At the end of each drone arm a housing carries the motor on top and its speed controller inside; 960 are needed a year. The datum is where rotor axis and arm axis cross. The arm is a 25 mm carbon tube, which may reach to 51 mm from the rotor axis and must not turn. The motor's foot is 38 mm across and sits 15 mm up, with a 22 mm spigot 1 mm deep, four M3 threads on a 27 mm circle and three 5 mm phase leads at 23 mm radius, 20° apart, on the outer side. The shaft's end screw, with its 10 mm washer, hangs 3 mm below the foot, and the bearings' wave spring, 15 mm inside and 19 mm outside, stands on the pod 1.2 mm below the foot. The controller's board fits a 60 mm circle, is notched round the cover's four M3 screws on a 56 mm circle, and must shed its heat. Two M3 screws hold it, 14 mm to each side of the rotor axis, across the arm. A 64 mm cover closes the underside, and a 30 x 10 mm lamp lens looks outward. Supply leads arrive through the tube with a 6 mm liquid hose, which must leave before the electronics. Rubber grommets seal the leads where they enter the controller's room: one in a 19 mm way from the arm, and one round each phase lead in a 7 mm hole. Lift reaches 66 N and torque 2 N m, in spray.

The controller needs a metal path to the air, so the pod is milled from 6061-T6 and anodised. The board lies on a thin heat pad against a deck 6 mm thick, and grooves under the rim and across the neck add cooling surface without opening the controller's room.

The room is 60 mm across inside a 70 mm body, which leaves a 5 mm wall. Its lower edge is chamfered, so the cover's gasket seals on a ring 2 mm wide. Four bosses take the cover's screws. Pockets in the deck take the motor screws' heads and leave 3 mm of metal under them. A shallow 22 mm recess centres the motor.

The neck takes 36 mm of tube. It carries 66 N × 0.087 m = 5.7 N m at its mouth. It is slit on both sides and closed by four M3 screws in side rails, and a key screw from below stops the tube turning.

Just before the room, a slot 8 mm wide opens the neck's underside. The hose leaves there, and any liquid in the arm drains out.

The part in CadQuery (millimetres):

```python
"""Pod."""

import math
import cadquery as cq

PITCH = {3: 0.5, 4: 0.7, 5: 0.8, 6: 1.0, 8: 1.25}
CLEAR = {3: 3.4, 4: 4.5}


def polar(radius, a):
    return (radius * math.cos(math.radians(a)), radius * math.sin(math.radians(a)))


def ring_of(radius, count, start=0):
    return [polar(radius, start + 360 * k / count) for k in range(count)]


def bores(points, z, d, depth, thread=0):
    """Upright holes from the height z, downwards if depth is negative. thread: the tapped length; d is then the thread's size."""
    plane = cq.Workplane("XY", origin=(0, 0, z)).pushPoints(points)
    if not thread:
        return plane.circle(d / 2).extrude(depth)
    core = plane.circle((d - PITCH[d]) / 2).extrude(depth)
    return core.union(cq.Workplane("XY", origin=(0, 0, z)).pushPoints(points).circle(d / 2).extrude(thread))


def slots(lines, width, z=0):
    """Round-ended slots around the lines, ready to extrude."""
    plan = cq.Workplane("XY", origin=(0, 0, z))
    for (x1, y1), (x2, y2) in lines:
        length = math.hypot(x2 - x1, y2 - y1)
        angle = math.degrees(math.atan2(y2 - y1, x2 - x1))
        plan = plan.moveTo((x1 + x2) / 2, (y1 + y2) / 2).slot2D(length + width, width, angle)
    return plan


OUTER_D = 25
SOCKET_PLAY = 0.06  # on arm tubes ground to h9
POD_R, POD_H, POD_UNDER, POD_EDGE, POD_BLEND, POD_WAY = 35, 15, 12, (3.5, 3), 25, 19
NOSE_X, NOSE_W, NOSE_CORNER, NOSE_BLEND, BROW = 42, 42, 5, 5.5, 10
NECK_END, NECK_START, NECK_W, NECK_CORNER, POD_SOCKET = -87, -50, 32, 11.6, 36
RAIL_Y, RAIL_Z, RAIL_TAPER = 19.5, 5, (-66, -56)
NECK_SCREWS, NECK_SCREW_Y, NECK_SPOT = (-79, -70), 16.2, 6
FIN_XS, FIN_GAP, FIN_ROOT = (-84.3, -74.5, -64.7, -60.7, -56.7, -52.7), 2, (5, 14.4)
TOP_FINS, TOP_FIN_Z = [*[(x, 10) for x in NECK_SCREWS], *[(x, 7) for x in (-48, -44, -40, -36)]], 10.5  # inner ends of the grooves over the screws and the blend
POD_KEY_X = -62
POD_SLIT, SAW_R, SAW_Y, SAW_X = 1.5, 16, 27.5, -66
VENT_ANGLES, VENT_W, VENT_R, VENT_H = range(47, 111, 7), 2, 33.2, 6
ROOM_R, LEDGE_Z, RELIEF_D, RELIEF_Z, SHAFT_POCKET, SHAFT_POCKET_Z = 30, 9, 6.5, 12, 12, 11.5
COVER_SCREWS, COVER_BOSS_R, BOSS_FILLET = ring_of(28, 4, 45), 3.5, 3.2
ESC_SCREWS = ring_of(14, 2, 90)
PHASE_SPOTS, PHASE_WAY = [polar(23, a) for a in (-20, 0, 20)], 7
ESC_SUPPLY_PADS = [(-23.5, 3.6), (-23.5, -3.6)]
ESC_SIGNAL_PAD = (-24, -10.4)
HOSE_WAY = -5.5
HOSE_SLOT = (-49, -42)
HOSE_SLOT_W = 8
LENS_W = 30
LENS_H = 10
LENS_Z = -2.5
LENS_CORNER = 2.1
LENS_DEPTH = 7
LAMP_WAY = 8
BASE_SCREWS = ring_of(13.5, 4, 45)
PILOT_D = 22
PILOT_SINK = 1.2


def pod_room():
    """The round room's outline, running around the bosses of the cover screws."""
    reach = math.hypot(*COVER_SCREWS[0])
    inner = ROOM_R - BOSS_FILLET  # the fillets' centres lie on this radius
    gap = COVER_BOSS_R + BOSS_FILLET
    swing = math.degrees(math.acos((reach**2 + inner**2 - gap**2) / (2 * reach * inner)))

    def touch(x, y, a):
        """Where the fillet centred at the angle a meets the boss at x, y."""
        fx, fy = polar(inner, a)
        return (x + (fx - x) * COVER_BOSS_R / gap, y + (fy - y) * COVER_BOSS_R / gap)

    room = cq.Workplane("XY", origin=(0, 0, -POD_UNDER)).moveTo(*polar(ROOM_R, -45 + swing))
    for x, y in COVER_SCREWS:
        a = math.degrees(math.atan2(y, x))
        room = (
            room.threePointArc(polar(ROOM_R, a - 45), polar(ROOM_R, a - swing))
            .tangentArcPoint(touch(x, y, a - swing), relative=False)
            .threePointArc(polar(reach - COVER_BOSS_R, a), touch(x, y, a + swing))
            .tangentArcPoint(polar(ROOM_R, a + swing), relative=False)
        )
    return room.close()


POD_RELIEFS = [*BASE_SCREWS, *ESC_SUPPLY_PADS, ESC_SIGNAL_PAD]  # for screw heads and soldered leads; elsewhere the deck bears on the heat pad
NECK_SPOTS = [(x, s * NECK_SCREW_Y) for x in NECK_SCREWS for s in (1, -1)]


def on_rim(e):
    return abs(math.hypot(e.Center().x, e.Center().y) - POD_R) < 1e-3


top, under = POD_EDGE
height = POD_H + POD_UNDER
nose = cq.Workplane("XY", origin=(0, 0, -POD_UNDER)).box(NOSE_X, NOSE_W, height, centered=(False, True, False))
shoulder = cq.Workplane("XY", origin=(NECK_START, 0, -POD_UNDER)).box(-NECK_START, NECK_W, height, centered=(False, True, False))
pod = (
    cq.Workplane("XY", origin=(0, 0, -POD_UNDER))
    .circle(POD_R)
    .extrude(height)
    .union(nose)
    .union(shoulder)
)
pod = pod.edges("|Z and >X").fillet(NOSE_CORNER)
pod = pod.edges("|Z").filter(lambda e: on_rim(e) and e.Center().x > 0).fillet(NOSE_BLEND)
pod = pod.edges("|Z").filter(lambda e: on_rim(e) and e.Center().x < 0).fillet(POD_BLEND)
pod = pod.faces(">Z").edges("not <X").chamfer(top)
pod = pod.faces("<Z").edges("not <X").chamfer(under)

# brow over the lamp
brow = (
    cq.Workplane("XZ")
    .polyline([(NOSE_X + 1, POD_H - BROW - 1), (NOSE_X + 1, POD_H + 1), (NOSE_X - BROW - 1, POD_H + 1)])
    .close()
    .extrude(POD_R, both=True)
)
pod = pod.cut(brow)

# neck, with a rail on each side for the clamp screws
flat, side = FIN_ROOT
neck = (
    cq.Workplane("YZ", origin=(NECK_END, 0, 0))
    .moveTo(-flat, POD_H)
    .lineTo(flat, POD_H)
    .threePointArc((NECK_CORNER, NECK_CORNER), (NECK_W / 2, RAIL_Z))
    .lineTo(NECK_W / 2, -RAIL_Z)
    .threePointArc((NECK_CORNER, -NECK_CORNER), (flat, -POD_H))
    .lineTo(-flat, -POD_H)
    .threePointArc((-NECK_CORNER, -NECK_CORNER), (-NECK_W / 2, -RAIL_Z))
    .lineTo(-NECK_W / 2, RAIL_Z)
    .threePointArc((-NECK_CORNER, NECK_CORNER), (-flat, POD_H))
    .close()
    .extrude(NECK_START - NECK_END)
)
rail = [(NECK_END, RAIL_Y), (RAIL_TAPER[0], RAIL_Y), (RAIL_TAPER[1], NECK_W / 2)]
rails = (
    cq.Workplane("XY")
    .polyline([*rail, *[(x, -y) for x, y in reversed(rail)]])
    .close()
    .extrude(RAIL_Z, both=True)
)
pod = pod.union(neck).union(rails)

# what the fin grooves leave of the neck's section, on one side
fin_root = [(flat, POD_H), (side, POD_H + flat - side), (side, side - POD_H - flat), (flat, -POD_H)]
for s in (1, -1):
    groove = (
        cq.Workplane("YZ")
        .polyline([(s * y, z) for y, z in [*fin_root, (RAIL_Y + 1, -POD_H), (RAIL_Y + 1, POD_H)]])
        .close()
        .extrude(FIN_GAP / 2, both=True)
    )
    for x in FIN_XS:
        pod = pod.cut(groove.translate((x, 0, 0)))

top_fins = [((x, s * y), (x, s * POD_R)) for x, y in TOP_FINS for s in (1, -1)]
pod = pod.cut(slots(top_fins, FIN_GAP, TOP_FIN_Z).extrude(POD_H))
saw_cuts = [((NECK_END - SAW_R, s * SAW_Y), (SAW_X, s * SAW_Y)) for s in (1, -1)]
pod = pod.cut(slots(saw_cuts, 2 * SAW_R).extrude(POD_SLIT / 2, both=True))

# room for the speed controller
pod = pod.cut(pod_room().extrude(POD_UNDER + LEDGE_Z))
pod = pod.cut(bores(POD_RELIEFS, 0, RELIEF_D, RELIEF_Z))

# cooling slots under the rim
vents = [(polar(VENT_R, s * a), polar(POD_R + 4, s * a)) for a in VENT_ANGLES for s in (1, -1)]
pod = pod.cut(slots(vents, VENT_W, -POD_UNDER).extrude(VENT_H))
pod = pod.cut(slots([[(x, 0) for x in HOSE_SLOT]], HOSE_SLOT_W, HOSE_WAY).extrude(-POD_H))

lens_window = (
    cq.Workplane("XY", origin=(NOSE_X - LENS_DEPTH, 0, LENS_Z))
    .box(LENS_DEPTH, LENS_W, LENS_H, centered=(False, True, True))
    .edges("|X")
    .fillet(LENS_CORNER)
)
pod = pod.cut(lens_window)
pod = pod.cut(cq.Workplane("YZ", origin=(NOSE_X, 0, LENS_Z)).circle(LAMP_WAY / 2).extrude(-15))
pod = pod.cut(cq.Workplane("YZ", origin=(NECK_END, 0, 0)).circle((OUTER_D + SOCKET_PLAY) / 2).extrude(POD_SOCKET))
pod = pod.cut(cq.Workplane("YZ", origin=(NECK_END, 0, 0)).circle(POD_WAY / 2).extrude(-NECK_END - 25))

for holes in (
    bores([(POD_KEY_X, 0)], -POD_H, 3, 7, 5),
    bores(BASE_SCREWS, POD_H, CLEAR[3], -5),
    bores([(0, 0)], POD_H, SHAFT_POCKET, SHAFT_POCKET_Z - POD_H),
    bores([(0, 0)], POD_H, PILOT_D, -PILOT_SINK),
    bores(PHASE_SPOTS, POD_H, PHASE_WAY, -7),
    bores(ESC_SCREWS, POD_H, 3, -7, -6.5),
    bores(COVER_SCREWS, -POD_UNDER, 3, 9, 7.5),
    bores(NECK_SPOTS, RAIL_Z, NECK_SPOT, POD_H),
    bores(NECK_SPOTS, 0, CLEAR[3], RAIL_Z),
    bores(NECK_SPOTS, 0, 3, -10, -7),
):
    pod = pod.cut(holes)

result = pod
```
